Two fingers of a prosthetic hand turn on one pin, which is pushed into the knuckle block from its side. Distances are from the block's outer side face.

- Finger tongues, 5.4 mm wide with 5.5 mm bores, are centred at 7.5 and 23 mm, in 6 mm slots.
- A release slot, 3.6 mm wide, starts at 28.95 mm. The pin must lock there by itself and come out again with a pick. An identical pin arrives from the other side, so neither may pass 30.75 mm.
- The block's own hole will be shaped to suit the pin, which must end flush outside and not turn.
- A knock puts 180 N on one tongue, along the finger. The closing cord lifts each tongue toward the back of the hand with up to 40 N.
- No tools or loose fasteners for fitting.
- 24 a year, worn daily at up to 40 °C.

Carrying and snapping are kept apart. A 5 mm core runs unbroken through both fingers, and one prong lies beside it at the inner end, on the side toward the back of the hand. There the core is still 3.2 mm thick. With supports about 1 mm beyond the slot, 180 N gives 90 × (4 − 1.35) = 240 N mm, or about 28 MPa.

The prong is 9.4 mm long and 1.2 mm thick at its root. Its barb must spring 0.45 mm: 1.5 × 1.2 × 0.45/8.2² = 1.2 % strain as a plain strip, and its taper lowers that. The barb stands only 0.2 mm beyond the shank, so it passes the 5.5 mm bores untouched.

The cord would lift the pin onto its prong. So the core's upper edges are bevelled by 0.4 mm behind the barb, to rest on ribs in the block's hole.

The pin is 30.35 mm long, with a rectangular head against turning. It is printed solid in PLA, lying on a narrow flat, so that the prong bends along the layers.

CAD program (CadQuery, mm):

```python
"""Knuckle pin. Origin: on the shank's axis, in the block's outer side face. The pin runs inward to -Y; +X points to the back of the hand, and the flat that it is printed on faces -Z."""

import cadquery as cq


class Pin:
    def __init__(self, d, flat, sides, prong_l, prong_t, prong_h, slit, barb, bevel=0):
        self.d = d
        self.flat = flat  # from the axis
        self.sides = sides  # those with a prong
        self.prong_l, self.prong_t, self.prong_h = prong_l, prong_t, prong_h
        self.slit = slit
        self.barb = barb  # beyond its catch
        self.bevel = bevel


PIN_D = 5
BASE_PIN, BASE_PIN_HEAD = Pin(PIN_D, 2.3, (1,), 9.4, 1.2, 3, 0.6, 0.45, 0.4), (6.4, 4.9)  # the cord bears from below, so the one prong lies on top, at +X
BEVEL_L, BEVEL_LEAD = 2.5, 0.6  # behind the barb, the core's two upper edges are bevelled and bear on ribs in the block's hole, which have a lead-in
PRONG_EASE = 0.2  # off the prong's radius, toward the barb
BARB_L, BARB_LAND, END_PLAY, CATCH_L = 1.2, 0.3, 0.2, 1.7  # play behind a barb; the prong's straight neck, in which the catch lies
BARB_OUT = 0.2  # beyond the shank, so that a barb passes the running bores untouched and springs only at its catch
FIT = 0.15  # a side, between the pin and the block's hole
LEAD_IN = 0.3
KNUCKLE_W = 61.5
KNUCKLE_HEAD = 2.4
PUSH_SLOT_W = 3.6
KNUCKLE_PIN_L = (KNUCKLE_W - PUSH_SLOT_W) / 2 + END_PLAY + BARB_L


def box(x0, x1, y0, y1, z0, z1):
    return (
        cq.Workplane("XY")
        .box(abs(x1 - x0), abs(y1 - y0), abs(z1 - z0), centered=False)
        .translate((min(x0, x1), min(y0, y1), min(z0, z1)))
    )


def turned(points):
    """A profile in XY, revolved about the pin's axis."""
    return cq.Workplane("XY").polyline(points).close().revolve(360, (0, 0, 0), (0, 1, 0))


def pin_neck(pin):
    """From a pin's axis to a prong's outside, just behind the barb."""
    return pin.d / 2 + BARB_OUT - pin.barb - FIT


def pin_blank(length, head, face, pin, play=0):
    """A pin from its head's face to -Y, before it is slit. With play it is the pin's seat: the head keeps it from turning, and each prong's taper leaves a catch."""
    r, neck, lead = pin.d / 2 + play, pin_neck(pin) + play, 0 if play else LEAD_IN
    shoulder, root = BARB_L - length, pin.prong_l - length
    rib_end = shoulder + BEVEL_L + BEVEL_LEAD
    ramp = rib_end if play and pin.bevel else root  # a seat with ribs stays clear of the prong up to its catch
    blank = turned(list(dict.fromkeys([(0, 0), (0, -length), (r - lead, -length), (r, lead - length), (r, 0)])))
    blank = blank.cut(box(-pin.d, pin.d, 0, -length, -pin.d, -pin.flat - play))
    for side in pin.sides:
        outside = [(r + 0.05, ramp), (neck, shoulder + CATCH_L), (neck, -length), (pin.d, -length), (pin.d, ramp)]
        blank = blank.cut(
            cq.Workplane("XY").polyline([(side * x, y) for x, y in outside]).close().extrude(pin.d, both=True)
        )
    if pin.bevel:
        gap = pin.prong_h / 2 + 2 * play
        apex = r - pin.prong_t - pin.slit + pin.flat - pin.bevel  # where both bevels, at 45 degrees, would meet
        for up in (1, -1):
            sections = [
                cq.Wire.makePolygon(
                    [
                        cq.Vector(x, y, up * z)
                        for x, z in ((top - gap, gap), (pin.d, gap), (pin.d, pin.d), (top - pin.d, pin.d))
                    ],
                    close=True,
                )
                for y, top in ((-length, apex), (shoulder + BEVEL_L, apex), (rib_end, apex + BEVEL_LEAD))
            ]
            blank = blank.cut(cq.Workplane(obj=cq.Solid.makeLoft(sections, True)))
    return blank.union(
        box(-face[0] / 2 - play, face[0] / 2 + play, 3 if play else 0, -head, -pin.flat - play, face[1] - pin.flat + play)
    )


length = KNUCKLE_PIN_L
head = KNUCKLE_HEAD
face = BASE_PIN_HEAD
pin = BASE_PIN

inner, crest = pin.d / 2 - pin.prong_t, pin.d / 2 + BARB_OUT
shoulder, root = BARB_L - length, pin.prong_l - length
snap = pin_blank(length, head, face, pin)
for side in pin.sides:
    snap = snap.cut(
        cq.Workplane("XY")
        .center(side * (inner - pin.slit / 2), -length)
        .slot2D(2 * pin.prong_l, pin.slit, 90)
        .extrude(pin.d, both=True)
    )
    snap = snap.cut(box(0, side * inner, shoulder, -length - BARB_L, -pin.d, pin.d))
    # The prong's feather edges are trimmed, above and below.
    for up in (1, -1):
        snap = snap.cut(
            box(side * (inner - pin.slit / 2), side * pin.d, root, -length, up * pin.prong_h / 2, up * pin.d)
        )
    if pin.bevel:  # the prong also tapers all round, so that a tongue that is pulled onto it bears at its root only
        waist = pin.d / 2 - PRONG_EASE
        taper = turned(
            [(pin.d / 2, root), (waist, shoulder + BEVEL_L + BEVEL_LEAD), (waist, -length), (pin.d, -length), (pin.d, root)]
        )
        snap = snap.cut(
            taper.intersect(box(side * (inner - pin.slit / 2), side * pin.d, 0, -length, -pin.d, pin.d))
        )
    # The barb is round like the bores, with a square back and a lead-in.
    barb = turned(
        [(0, shoulder), (0, -length), (pin_neck(pin) - 0.1, -length), (crest, shoulder - BARB_LAND), (crest, shoulder)]
    )
    snap = snap.union(
        barb.intersect(box(side * inner, side * pin.d, 0, -length, -pin.prong_h / 2, pin.prong_h / 2))
    )

result = snap
```
